The outer link of a folding lifter arm joins an elbow to a suction pad's guide boss. Use the elbow's pivot axis as datum.

- Two flat cheeks, 5 mm thick and 40 mm apart, carry the link. Their straight part is 40 mm wide and runs from 25 to 85 mm.
- Between the same cheeks lies the end of the inner arm, a 40 mm square tube that reaches 20 mm past the pivot. The link swings 45 degrees either way around it.
- The boss is a steel cylinder of 42 mm diameter and 45 mm height, parallel to the pivot, centred at 295 mm. It extends 20 mm above and 25 mm below the link's middle plane.

The pad loads the boss with 785 N, either along its axis or across it. The arm is carried and knocked about by hand. The joints are permanent. We need 480 a year.

A 40 x 40 x 2.5 mm square tube in S355 fits between the cheeks and welds to them and to the boss. It is sawn stock with one shaped end.

The tube starts 30 mm from the pivot. The inner arm's end has corners 28.3 mm from the pivot, so it swings past with 1.7 mm to spare. From 30 to 85 mm the cheeks overlap the tube for 55 mm of weld.

At the far end the tube is cut at 282 mm and coped to the boss's 42 mm diameter. Cutting it 13 mm short of the boss's centre keeps the cope from leaving thin horns at the sides.

At the cheeks' end the bending is 785 N x 210 mm = 165 N m, or about 40 MPa. The section is therefore stronger than it has to be, but it fills the 40 mm gap and stands rough handling.

CAD program (CadQuery, mm):

```python
"""Forearm."""

import cadquery as cq

PAD_BOSS_D = 42
ARM, ARM_WALL, ARM_CORNER = 40, 2.5, 5
FOREARM = 295
FOREARM_START = 30
COPE = 13


def bar(w, h, corner, start, length):
    return (
        cq.Workplane("YZ", origin=(start, 0, 0))
        .rect(w, h)
        .extrude(length)
        .edges("|X")
        .fillet(corner)
    )


def tube(w, h, wall, corner, start, length):
    bore = bar(w - 2 * wall, h - 2 * wall, corner - wall, start, length)
    return bar(w, h, corner, start, length).cut(bore)


start = FOREARM_START
end = FOREARM

pad_boss = cq.Workplane("XY", origin=(end, 0, 0)).circle(PAD_BOSS_D / 2).extrude(ARM, both=True)

result = tube(ARM, ARM, ARM_WALL, ARM_CORNER, start, end - start - COPE).cut(pad_boss)
```
